Design the swivelling fork for the front wheel of a robot vacuum, 60,000 a year. Take heights from the floor and lengths from the upright swivel axis.

The wheel is 21 mm in diameter and 13.6 mm wide. Its axle is a steel pin, 3 x 20 mm, 10.5 mm high and 8 mm behind the swivel. The fork turns with a 4 mm steel stem whose 7 mm head has its upper face at 22.4 mm. It bears upward on a flat socket face at 28 mm, round the stem. All this sits in a round well 40.6 mm across, open below 13 mm.

The wheel carries up to 20 N and meets door sills head-on. Hair winds round the axle, so the owner must be able to take wheel and pin out by hand and click them back. Floors may be wet.

The pin has to hold 20 N and still come out by hand, so the cheeks need jaws that spring. I mould the fork in PA6, which is tough and bends without cracking.

The jaws open downward: the robot's weight pushes the pin in, never out. Each has a 2.94 mm seat for the 3 mm pin. Only the slender rear jaw carries a barb, of 0.3 mm, because only that side gives. A 0.9 mm slit runs about 8 mm up from the pin's centre and ends round, to spare the root.

The cheeks stand about 0.4 mm clear of the wheel's hub. Their front edge slopes down toward the wheel, so a sill is led under the tread instead of catching the fork.

Above them a 38 mm disc with a skirt fills most of the well and keeps hair out. An 8.4 mm boss reaches the socket face, and its 3.94 mm bore grips the stem. The mould opens along the swivel, with one side pin for the axle's seats.

The part in FreeCAD (millimetres):

```python
"""Caster fork."""

import math
import FreeCAD as App
import Part
from FreeCAD import Vector

DRAFT = 0.6
SIDES = (1, -1)
CASTER_D = 21
CASTER_W = 14
CASTER_TRAIL = 8
R_CASTER = 19
Z_CASTER_ROOF = 28
CHEEK, WHEEL_PIN_HOLE, JAW_BARB, JAW_SLIT = (CASTER_W / 2 + 0.25, CASTER_W / 2 + 3), 2.94, 0.3, (0.9, 7.5)


def toward(r, angle, start=(0, 0)):
    return start[0] + r * math.cos(math.radians(angle)), start[1] + r * math.sin(math.radians(angle))


def hull(circles, x):
    """A taut band round circles (y, z, radius), listed anticlockwise."""
    pairs = list(zip(circles, circles[1:] + circles[:1]))
    normals = [math.degrees(math.atan2(b[1] - a[1], b[0] - a[0]) - math.acos((a[2] - b[2]) / math.dist(a[:2], b[:2]))) for a, b in pairs]
    edges = []
    for (a, b), start, end in zip(pairs, normals[-1:] + normals, normals):
        turn = (end - start) % 360
        arc = [Vector(x, *toward(a[2], start + turn * f, a)) for f in (0, 0.5, 1)]
        edges.append(Part.Arc(*arc).toShape())
        edges.append(Part.LineSegment(arc[2], Vector(x, *toward(b[2], end, b))).toShape())
    return Part.Face(Part.Wire(edges))


def pad(d, z0, z1, draft=DRAFT):
    """A disc extruded from z0 to z1, narrowing by the draft on the way."""
    height = abs(z1 - z0)
    narrow = height * math.tan(math.radians(draft))
    return Part.makeCone(d / 2, d / 2 - narrow, height, Vector(0, 0, z0), Vector(0, 0, z1 - z0))


ALONG_X = Vector(1, 0, 0)
Z_FORK = 22.4


def cheeks(circles, z0, z_pin):
    """Two plates whose sloping edge leads a step under the tread. The wheel's pin clicks into their slit jaws, and a finger pulls it out to clear hair."""
    slit, depth = JAW_SLIT
    flank = lambda throat: [(slit / 2, depth), (slit / 2 + 0.1, 0), (throat, 0), (throat, -1.4), (2.2, -4.5)]
    # Only the slender jaw springs, so it alone has a barb; the slit ends in a radius
    jaws = [Vector(-12, CASTER_TRAIL + s * u, z_pin + v) for s, barb in zip(SIDES, (JAW_BARB, 0)) for u, v in flank(WHEEL_PIN_HOLE / 2 - barb)[::s]]
    slit_end = Part.Arc(jaws[-1], Vector(-12, CASTER_TRAIL, z_pin + depth + slit / 2), jaws[0]).toShape()
    jaw = Part.Face(Part.Wire(Part.makePolygon(jaws).Edges + [slit_end])).extrude(ALONG_X * 24)
    pin_hole = Part.makeCylinder(WHEEL_PIN_HOLE / 2, 24, Vector(-12, CASTER_TRAIL, z_pin), ALONG_X)
    band = hull(circles, -20).extrude(ALONG_X * 40)

    narrow = (z0 - 4) * math.tan(math.radians(DRAFT))
    inner, outer = CHEEK[0] - 0.15, CHEEK[1]
    plates = []
    for side in SIDES:
        section = [(inner, z0), (outer, z0), (outer - narrow, 4), (inner + narrow, 4), (inner, z0)]
        profile = Part.makePolygon([Vector(side * x, -20, z) for x, z in section])
        plate = Part.Face(profile).extrude(Vector(0, 40, 0))
        plates.append(plate.common(band).cut(pin_hole).cut(jaw))
    return plates


z = CASTER_D / 2
part = pad(2 * R_CASTER, 25, 17, 3)
part = part.cut(pad(2 * R_CASTER - 4, 17, 23, 1))
part = part.multiFuse(cheeks([(-13, 24, 1.5), (-13, 17, 1.5), (1.5, 8.5, 3.3), (CASTER_TRAIL, z, 4), (13, 17, 1.5), (13, 24, 1.5)], 23, z))
part = part.fuse(pad(8.4, Z_FORK, Z_CASTER_ROOF)).removeSplitter()
part = part.cut(Part.makeCylinder(3.94 / 2, Z_CASTER_ROOF - Z_FORK, Vector(0, 0, Z_FORK)))

result = part.removeSplitter()
Part.show(result)
```
